Inside a robot's forearm, three motors at the elbow turn three pinions at the wrist. I need the shaft that links one gearbox to one pinion; each robot uses three, 450 a year.

Both the gearbox output and the pinion end in a 15 mm keyed shaft, in line, with 585 mm between their end faces. At each end a sleeve, 15 mm bore, 26 mm outside and 52 mm long, bridges the joint. Its middle lies 1 mm beyond your shaft's end, and it has a 5 mm cross hole 14 mm from its middle on your side.

Torque is 32 Nm rated and 64 Nm peak, reversing, at up to 500 rpm. The space is dry and closed. The sleeves stay on your shaft and slide off the keyed ends when the wrist comes off.

The sleeves' 15 mm bore sets the diameter, and bright drawn C45 bar already has that size and finish. So the part is sawn to length and drilled twice, with no turning.

At 581 mm it leaves 2 mm free at each end for tolerances in the forearm. A 5 mm hole goes through 13 mm from each end, in line with the sleeve's. Both holes point the same way, so one clamping does them.

The hole is the weakest section: its modulus is about 475 mm³, and 64,000 / 475 = 135 MPa of shear at peak, roughly half of what drawn C45 stands once. But the torque reverses, and at the hole's edge that shear becomes a pull and push about three times as high, 400 MPa. Drawn C45 of 700 MPa endures about 0.4 × 700 = 280 MPa there: enough for rated torque, which makes 200 MPa, but not for repeated peaks. Before the shaft is made, its bar must change to bright 34CrNiMo6, quenched and tempered to at least 1,200 MPa. So strong a steel suffers more from a drill's scratches and endures only about 0.35 × 1,200 = 420 MPa in a hole as drilled, too close to 400. So both holes must also be reamed smooth and their rims rounded, which brings it to about 0.4 × 1,200 = 480 MPa; the shaft's size and the holes' size and places stay.

The price of a thin shaft is wind-up. Between the pins it twists 32,000 × 555 / (80,000 × 4,970) = 0.045 rad, or 2.6°, at rated torque. The gears after it reduce that at the tool.

The model, in build123d:

```python
"""Drive shaft."""

from collections import namedtuple
from build123d import *

FOREARM = 1350  # elbow to wrist point
Servo = namedtuple("Servo", "name square pilot pcd m flange stator brake encoder shaft reach plug kg")
SMALL_SERVO = Servo("AC servo motor 200 V 1 kW, 3.2 Nm, up to 5000 rpm, with 24 V brake and absolute encoder", 80, 70, 90, 6, 8, 110, 40, 30, 19, 30, 17, 3.7)
Gearbox = namedtuple("Gearbox", "name body length pilot pcd m shaft reach servo ratio kg")
WRIST_BOX = Gearbox("planetary gearbox size 80, 10:1, 38 Nm", 80, 100, 50, 66, 6, 15, 48, SMALL_SERVO, 10, 2.1)
PLATE_X = 490
SHAFT_D = 15
HOUSING_END = 196
PITCH = {3: 0.5, 4: 0.7, 5: 0.8, 6: 1, 8: 1.25, 10: 1.5, 12: 1.75, 16: 2, 20: 2.5}
TAP_DRILL = {3: 2.5, 4: 3.3, 5: 4.2, 6: 5, 8: 6.8, 10: 8.5, 12: 10.2, 16: 14, 20: 17.5}
HERE = Location()


def lift(z):
    return Pos(0, 0, z)


def spin(degrees):
    return Rot(0, 0, degrees)


def radial(radius, z, count, start=0):
    """Places round a tube, each with its z pointing outward."""
    return [spin(start + 360 * k / count) * Pos(radius, 0, z) * Rot(0, 90, 0) for k in range(count)]


def ring(inside, outside, low, high):
    return (inside / 2, low), (outside / 2, low), (outside / 2, high), (inside / 2, high)


def outline(points):
    """A sketch through points (x, y); a third number rounds that corner."""
    with BuildSketch() as sketch:
        Polygon(*(p[:2] for p in points), align=None)
        for x, y, radius in (p for p in points if len(p) > 2):
            fillet(sketch.vertices().sort_by_distance((x, y, 0))[0], radius)
    return sketch.sketch


def half(profile, at=HERE):
    """The sketch that is revolved for a turned profile."""
    return outline(profile).face().moved(at * Rot(90, 0, 0))


def turn(profile, at=HERE, mode=Mode.ADD):
    """Revolves a profile (r, z) about the z axis of a place."""
    revolve(half(profile, at), Axis(at), mode=mode)


def oblong(width, height, radius=0, grow=0):
    with BuildSketch() as sketch:
        if radius + grow:
            RectangleRounded(width + 2 * grow, height + 2 * grow, radius + grow)
        else:
            Rectangle(width, height)
    return sketch.sketch


Holes = namedtuple("Holes", "kind at d depth through seat above lead core pitch", defaults=(True, None, 0, 0, 0, 0))  # above: stock on the face; core: the cast hole; pitch: of a fine thread


def on(face, spots):
    return tuple(face * (spot if isinstance(spot, Location) else Pos(*spot)) for spot in spots)


def drilled(face, spots, d, depth, through=True, above=0):
    return Holes("drilled", on(face, spots), d, depth, through, above=above)


def tap_depth(holes):
    return holes.depth + 3 * PITCH[holes.d]


def cut(*patterns):
    """Cuts patterns of holes and faces out of the piece that is being built."""
    for holes in patterns:
        low = -holes.depth - (0.4 if holes.through else 0)
        if isinstance(holes.d, tuple):
            tool = Solid.extrude(oblong(*holes.d).face().moved(lift(low)), (0, 0, holes.above - low))
        else:
            r = holes.d / 2
            if holes.kind == "sunk":
                mouth = [(holes.seat[0] / 2 + 0.2, 0.2), (r, r - holes.seat[0] / 2)]
            elif holes.seat:
                mouth = [(holes.seat[0] / 2, holes.above), (holes.seat[0] / 2, -holes.seat[1]), (r, -holes.seat[1])]
            elif holes.lead:
                mouth = [(r, holes.above), (r, 0)] * bool(holes.above) + [(r + holes.lead, 0), (r, -holes.lead)]
            else:
                mouth = [(r, holes.above or 0.2)]
            floor = [(r, low)]
            if holes.kind == "tapped" and not holes.through:
                floor += [(TAP_DRILL[holes.d] / 2, low), (TAP_DRILL[holes.d] / 2, -tap_depth(holes))]
            if holes.kind == "reamed" and not holes.through:
                floor += [(r - 0.125, low), (r - 0.125, low - 1)]
            tool = Solid.revolve(half([(0, mouth[0][1]), *mouth, *floor, (0, floor[-1][1])]), 360, Axis.Z)
        add([tool.moved(at) for at in holes.at], mode=Mode.SUBTRACT)


def turned(profile, *patterns):
    """A turned piece about z, with its holes."""
    with BuildPart() as part:
        turn(profile)
        cut(*patterns)
    return part.part


PINION_END = HOUSING_END + 31
SHAFT_L, SHAFT_PIN = FOREARM - PINION_END - PLATE_X - WRIST_BOX.reach - 4, (5, 13)  # pin: diameter, and distance from the shaft's end
SHAFT_HOLES = drilled(HERE, [at for z in (SHAFT_PIN[1], SHAFT_L - SHAFT_PIN[1]) for at in radial(SHAFT_D / 2, z, 1, 90)], SHAFT_PIN[0], SHAFT_D)

result = turned(ring(0, SHAFT_D, 0, SHAFT_L), SHAFT_HOLES)
```
